At the tail of a quadcopter, a 2.6 g antenna has to lean 43° aft of vertical and survive crashes. The datum is midway between the two rear standoffs, at the deck's underside, with x aft. The standoffs stand at y = ±8 mm and are 3.5 mm across, with a 3.0 mm waist from 6.5 to 11.5 mm below the deck; tapers 1.3 mm long lead into it. The deck's tail has a notch between them, about 12 mm wide at its mouth and 5.2 mm deep. A transmitter ends at x = −4.8. The antenna's stem is 3.6 mm across, and a thin tail with a 2 mm plug leaves its lower end. The mount goes on from above before the deck is fitted, with no screws free for it. Printers here run rigid plastics only, and 500 are wanted a year.

With no screws free, the mount has to hold by stretching, and in a crash it should bend. Both point to TPU, moulded because it cannot be printed here.

Two sleeves follow the standoffs' shape with bores 0.2 mm undersize: 3.3 mm at the top and 2.8 mm in the waist. Below the deck the mount is 11.8 mm high, so its foot sits on the shoulder below the waist and the deck shuts it in above.

A 7 mm tube leans 43° aft and rises through the deck's notch. Its 3.4 mm bore takes the stem 13 mm deep, then narrows to 2.8 mm. That makes a shoulder for the stem and still passes the plug.

Ahead of the standoffs' centre line the front is set back to 2 mm between the sleeves, which keeps clear of the transmitter. The block is cored out from below round a boss for the tail, to avoid a thick lump of plastic. A slide forms the tube's overhang, and a loose pin its bore.

The part in CadQuery (millimetres):

```python
"""Antenna mount. The origin is midway between the rear standoffs at the mount's underside, 11.8 below the deck's; x runs aft, z up."""

import math
import cadquery as cq

POST_SHORT = 18
REAR_POST = (59.7, 8)
POST_D = 3.5
POST_WAIST = 3
POST_END = 5.2
POST_TAPER = 1.3
GRIP = 0.2  # the soft bores are so much smaller than the standoffs and the antenna's stem
MOUNT_MOUTH = 0.3  # lead-in of the sleeves
MOUNT_H = POST_SHORT - POST_END - POST_TAPER + MOUNT_MOUTH  # from the deck down to the shoulder under the standoffs' waist
MOUNT_HALF, MOUNT_SHOULDER, MOUNT_EDGE = 9.2, 3, 2.5
MOUNT_SLEEVE, SLEEVE_COVE, MOUNT_BLEND = 6.2, 1.5, 1
MOUNT_FRONT, MOUNT_HEEL, MOUNT_BACK, MOUNT_BROW = -2, 5.2, 12.1, 9.7
TUBE_TOP, TUBE_RISE, TUBE_D, TUBE_L = (11.6, 20.6), 47, 7, 15.8
STEM_D = 3.6
TAIL_BORE = 2.8  # passes the antenna's tail and plug, and leaves a shoulder for its stem
POCKET_H, TAIL_BOSS = 8.7, 5.8  # the block is cored out from below, round a boss for the tail
POCKET_STEPS = [(0, 9, 1), (4, 14, 2)]  # front wall, width and corner radius: between the sleeves and behind them
LEAD_IN = 0.4
STEM_IN = 13  # length of stem gripped in the tube


def pair(x, y):
    return [(x, -y), (x, y)]


rise = math.radians(TUBE_RISE)
TUBE = cq.Plane(
    origin=(TUBE_TOP[0], 0, TUBE_TOP[1]),
    xDir=(math.sin(rise), 0, -math.cos(rise)),
    normal=(math.cos(rise), 0, math.sin(rise)),
)


def mount_bore():
    """A sleeve's bore follows its standoff, and fills the waist"""
    end, waist = (POST_D - GRIP) / 2, (POST_WAIST - GRIP) / 2
    neck = MOUNT_H - POST_END
    return (
        cq.Workplane("XZ")
        .polyline([(0, 0), (waist + MOUNT_MOUTH, 0), (waist, MOUNT_MOUTH), (waist, neck - POST_TAPER), (end, neck), (end, MOUNT_H),
                   (0, MOUNT_H)])
        .close()
        .revolve(360, (0, 0, 0), (0, 1, 0))
    )


def tube_bore():
    """The antenna's bore along z from the tube's mouth: lead-in, grip, shoulder and the way for the tail."""
    grip, tail, through = (STEM_D - GRIP) / 2, TAIL_BORE / 2, -2 * STEM_IN
    return (
        cq.Workplane("XZ")
        .polyline([(0, 0), (0, through), (tail, through), (tail, -STEM_IN), (grip, grip - tail - STEM_IN), (grip, -LEAD_IN),
                   (grip + LEAD_IN, 0)])
        .close()
        .revolve(360, (0, 0, 0), (0, 1, 0))
    )


fore, sleeves = -MOUNT_SLEEVE, pair(0, REAR_POST[1])
side = (
    cq.Workplane("XZ")
    .polyline([(fore, 0), (MOUNT_HEEL, 0), (MOUNT_BACK, MOUNT_BROW), (MOUNT_BACK, MOUNT_H), (fore, MOUNT_H)])
    .close()
    .extrude(2 * MOUNT_HALF, both=True)
    .edges(cq.selectors.NearestToPointSelector((MOUNT_HEEL, 0, 0)))
    .fillet(MOUNT_BLEND)
    .edges(cq.selectors.NearestToPointSelector((MOUNT_BACK, 0, MOUNT_BROW)))
    .fillet(2 * MOUNT_BLEND)
)
half = [(MOUNT_HALF, 0), (MOUNT_HALF, MOUNT_H - MOUNT_SHOULDER), (MOUNT_HALF - MOUNT_SHOULDER, MOUNT_H)]

# block with sloping shoulders, blended into the two sleeves
mount = (
    cq.Workplane("YZ")
    .polyline(half + [(-y, z) for y, z in reversed(half)])
    .close()
    .extrude(2 * MOUNT_H, both=True)
    .edges("|X and (not <Z)")
    .fillet(MOUNT_EDGE)
)
posts = (
    cq.Workplane("XY")
    .pushPoints(sleeves)
    .circle(MOUNT_SLEEVE / 2)
    .extrude(MOUNT_H + MOUNT_SHOULDER)
    .rotate((0, 0, 0), (0, 0, 1), 180)
)
mount = (
    mount.union(posts)
    .edges(cq.selectors.BoxSelector((-MOUNT_SLEEVE, -2 * MOUNT_HALF, 0.1), (MOUNT_SLEEVE, 2 * MOUNT_HALF, MOUNT_H + 0.1)))
    .fillet(SLEEVE_COVE)
    .intersect(side)
)

# its front is set back between the sleeves
front = (
    cq.Workplane("XY")
    .center(-MOUNT_SLEEVE, 0)
    .rect(2 * MOUNT_SLEEVE, 4 * MOUNT_HALF)
    .extrude(MOUNT_H)
    .cut(cq.Workplane("XY").rect(-2 * MOUNT_FRONT, 2 * REAR_POST[1]).extrude(MOUNT_H))
    .cut(cq.Workplane("XY").pushPoints(sleeves).circle(MOUNT_SLEEVE / 2).extrude(MOUNT_H))
    .edges("|Z")
    .filter(lambda e: abs(e.Center().x - MOUNT_FRONT) < 0.01)
    .fillet(SLEEVE_COVE)
)
mount = mount.cut(front)

# leaning tube, bores and pocket
tube = cq.Workplane(TUBE).circle(TUBE_D / 2).extrude(-TUBE_L).faces(">Z").edges().fillet(LEAD_IN)
mount = (
    mount.union(tube)
    .edges(cq.selectors.BoxSelector((0, -TUBE_D / 2, MOUNT_H - 0.1), (TUBE_TOP[0], TUBE_D / 2, MOUNT_H + 0.1)))
    .fillet(MOUNT_BLEND)
)
for x, y in sleeves:
    mount = mount.cut(mount_bore().translate((x, y, 0)))
mount = mount.cut(tube_bore().val().moved(TUBE.location))

pocket = cq.Workplane("XY")
for x, width, radius in POCKET_STEPS:
    pocket = pocket.union(
        cq.Workplane("YZ", origin=(x, 0, 0))
        .rect(width, 2 * POCKET_H)
        .extrude(MOUNT_BACK + 1 - x)
        .edges("|X")
        .fillet(radius)
    )
pocket = pocket.cut(cq.Workplane(TUBE).circle(TAIL_BOSS / 2).extrude(-2 * STEM_IN))

result = mount.cut(pocket)
```
